The deck of our bench robot is closed at each side by a 2 mm steel cover, which has to come off for service. Along the side wall the cover needs something to lie on and be screwed to.

Take the wall's inner face as x = 0, the cover's underside as z = 0, and the rear face of the front cross bar as y = 0. The rear cross bar begins at y = 405. The cover has three countersunk M3 x 8 screws at x = 7 and y = 49, 204 and 359. Its other long edge, 108 mm from the wall, is free between the cross bars.

Someone will lean on the cover with a hand, say 200 N. Along the wall the nearest lead runs 31 mm below the cover; at one side, others rise through it 21 mm from the wall, and the 2 mm rubber seal round them, under the cover, comes within 14.5 mm of the wall. The moving bridge stays more than 70 mm from the wall. The wall is steel and part of a welded frame. Adhesive may drip on the deck above. Yearly need: 200.

A 2 mm cover can't hold a thread of its own, so the support has to supply it. I use bright flat bar in S235, 14 x 8 mm, sawn to 404 mm so that it all but fills the space between the two cross bars. They stand 405 mm apart, and both are fitted after it is welded in. A bar of the full 405 mm would leave them no play, so this one stops 0.5 mm short of each.

Bar stock arrives flat and to size, so sawing and three tapped holes are all the work. A folded angle would need a bend, and nuts for the screws.

The 14 mm width puts the screws, 7 mm from the wall, on the bar's centre line. The M3 holes go right through the 8 mm. Each screw passes the cover and uses 6 mm of thread, twice its diameter. The bar is welded along the wall, and itself hardly bends. But a hand on the cover's free edge has a long lever: 200 N x 108 mm = 21.6 N m at the wall. A seam under the bar alone would be bent open at its root, so the bar also needs stitches along its top edge, 20 mm in every 80, dressed flush for the cover. Over 7 mm of height that makes a pull of 3.1 kN, which two stitches, 2 mm deep, take at 39 MPa. If the middle screw held the cover alone, it would be pulled with 200 x 94 / 7 = 2.7 kN. A countersunk M3 of class 8.8 breaks at 3.2 kN, and the other screws and the cross bars take a share.

CAD program (FreeCAD, mm):

```python
"""Side ledge. Here x = 0 is the bar's middle, 7 mm from the wall, and the front cross bar's rear face is at y = 371."""

import FreeCAD as App
import Part
from FreeCAD import Vector

BAR_W = 14
BAR_T = 8
BAR_Y = (364, 783)
END_PLAY = 0.5  # to each cross bar, as both are fitted after the ledge is welded in
LEDGE_Y = (420, 575, 730)

length = BAR_Y[1] - BAR_Y[0] - BAR_W - 2 * END_PLAY
ledge = Part.makeBox(BAR_W, length, BAR_T, Vector(-BAR_W / 2, BAR_Y[0] + BAR_W / 2 + END_PLAY, -BAR_T))
holes = [Part.makeCylinder(3 / 2, BAR_T, Vector(0, y, -BAR_T)) for y in LEDGE_Y]
ledge = ledge.cut(holes)

result = ledge
Part.show(result)
```
